Battery cells lie in an open tray along each side rail of an orchard carrier, and this part closes the tray's top and outer side. Measure from the rail's upper outer edge. The tray is 1050 mm long, stands out 250 mm, and its underside is 173 mm down. Foam on the rail, the tray's edges and its outer lip is 2 mm thick once squeezed. Five M6 nuts lie in the rail's top, 16 mm inboard and 200 mm apart, and five more in the lip, 160 mm down and 240 mm apart. Cells must come out sideways, after the clamp over them, which reaches to 3 mm below the rail's top and must first lift 20 mm over the lip. The cells' live bolts face outward and end 231 mm out, so a 3 mm polycarbonate liner is glued inside the cover's side. Rain, mud and knocks from branches are normal; four covers a year.

If the cells are to come out sideways, top and side must open together. So the cover is one sheet with a single bend, an L as long as the tray.

I use 2 mm 5052 aluminium, laser-cut, folded and powder coated. It weighs about 2.6 kg, so one person lifts it off, and this alloy bends on a 3 mm radius without cracking. A knock could dent bare metal onto the live bolts 21 mm behind it, so the cover never goes on without its liner, which adds 0.5 kg.

The top laps 26 mm over the rail, which puts the upper screws 10 mm from its edge. Its inner faces stand 2 mm off the rail's top and the tray's side, the thickness of the squeezed foam. The side reaches down to the tray's underside, so the lip and its seal are hidden from spray. All ten holes are 6.6 mm, which leaves each screw 0.3 mm all round. Welding can pull the tray further than that, so it must be welded to the rail with a cover screwed on as its jig, over 2 mm spacers in place of the foam.

The model, in FreeCAD:

```python
"""Pod cover, as it stands on the carrier: x along the rail from the tray's middle, y outward from the rail's outer face,
z up from the ground. The rail's upper outer edge is at y = 0, z = 360."""

from math import radians, sin, cos
import FreeCAD as App
import Part
from FreeCAD import Vector

UP = Vector(0, 0, 1)
FRONT = Vector(0, 1, 0)
THIN, THIN_BEND = 2, 3
SHEET = 3
CLEAR = {3: 3.4, 5: 5.5, 6: 6.6, 8: 9, 10: 11, 12: 13.5}
SQUEEZED = 2  # foam 3 thick, as fitted
DECK = 360
POD_L = 1050
POD_W = 250
POD_FLOOR = 190
POD_LIP = 210
POD_LAP = 26
POD_SEAL = 20


def spaced(first, last, count):
    return [first + (last - first) * k / (count - 1) for k in range(count)]


POD_TOP, POD_SIDE = DECK + SQUEEZED, POD_W + SQUEEZED  # the cover's inner faces
POD_TOP_SCREWS = [Vector(x, POD_SEAL / 2 - POD_LAP, POD_TOP + THIN) for x in spaced(-400, 400, 5)]
POD_SIDE_SCREWS = [Vector(x, POD_SIDE + THIN, POD_LIP - 10) for x in spaced(-480, 480, 5)]


def holes(d, spots, way, depth=14):
    """Cutters for screws whose heads bear at the spots and face the given way."""
    return [Part.makeCylinder(d / 2, depth, p, -way) for p in spots]


# The sheet's section, at the cover's left end
x = -POD_L / 2
bend_y, bend_z = POD_SIDE - THIN_BEND, POD_TOP - THIN_BEND
bottom = POD_FLOOR - SHEET


def on_bend(radius, angle):
    return Vector(x, bend_y + radius * cos(radians(angle)), bend_z + radius * sin(radians(angle)))


def bend(radius):
    return Part.Arc(on_bend(radius, 90), on_bend(radius, 45), on_bend(radius, 0)).toShape()


inner, outer = THIN_BEND, THIN_BEND + THIN
top_inner, top_outer = Vector(x, -POD_LAP, POD_TOP), Vector(x, -POD_LAP, POD_TOP + THIN)
side_inner, side_outer = Vector(x, POD_SIDE, bottom), Vector(x, POD_SIDE + THIN, bottom)
section = Part.Wire([
    Part.makeLine(top_inner, on_bend(inner, 90)),
    bend(inner),
    Part.makeLine(on_bend(inner, 0), side_inner),
    Part.makeLine(side_inner, side_outer),
    Part.makeLine(side_outer, on_bend(outer, 0)),
    bend(outer),
    Part.makeLine(on_bend(outer, 90), top_outer),
    Part.makeLine(top_outer, top_inner),
])
cover = Part.Face(section).extrude(Vector(POD_L, 0, 0))

result = cover.cut(holes(CLEAR[6], POD_TOP_SCREWS, UP, 4) + holes(CLEAR[6], POD_SIDE_SCREWS, FRONT, 4))
Part.show(result)
```
